A tension spring carries the weight of a vertical slide. One end hooks to the slide and the other to the fixed plate behind it, and both ends use this part, so 600 a year are needed.

The two plates face each other 28 mm apart, and the slide moves 106 mm along the fixed one. Both are aluminium, 8 mm thick, and can be reached from their far sides. The spring must run parallel to them, midway, 14 mm from each face. It is 10 mm in diameter with hooks of 1 mm wire, and pulls with 7 to 24 N. The hook must not wander along the part or come off as the slide moves. The part may not touch the opposite plate.

Midway means that one post suits both plates. It is 8 in diameter and 18 long, which leaves 10 mm to the plate opposite.

A groove 1.5 wide and 1 deep, centred 14 from the foot, holds the 1 mm hook in line; 3.25 mm of full diameter beyond it stops the hook from slipping off.

The foot has an M4 thread 9.5 deep, for a screw from the plate's far side. A 16 mm screw passes the 8 mm plate and engages 8. Bending is small: 24 N x 14 mm = 336 N mm, about 7 MPa in the 8 mm section with its 4 mm bore.

The whole shape is round, so it is turned from bar and parted off. 303 stainless cuts freely and needs no coating that a moving hook would wear through.

CAD program (CadQuery, mm):

```python
"""Spring post."""

import cadquery as cq

PITCH = {3: 0.5, 4: 0.7, 5: 0.8, 6: 1, 8: 1.25}
POST_L = 18
POST_GROOVE = 14
POST_D = 8
POST_THREAD = 9.5


def blind_threads(body, m, depth):
    thread = cq.Workplane("XY").circle(m / 2).extrude(depth)
    drill = cq.Workplane("XY").circle((m - PITCH[m]) / 2).extrude(depth + 3 * PITCH[m])
    return body.cut(thread).cut(drill)


r = POST_D / 2
post = cq.Workplane("XY").circle(r).extrude(POST_L)
groove = (
    cq.Workplane("XY", origin=(0, 0, POST_GROOVE - 0.75))
    .circle(r + 1)
    .circle(r - 1)
    .extrude(1.5)
)
post = blind_threads(post.cut(groove), 4, POST_THREAD)

result = post
```
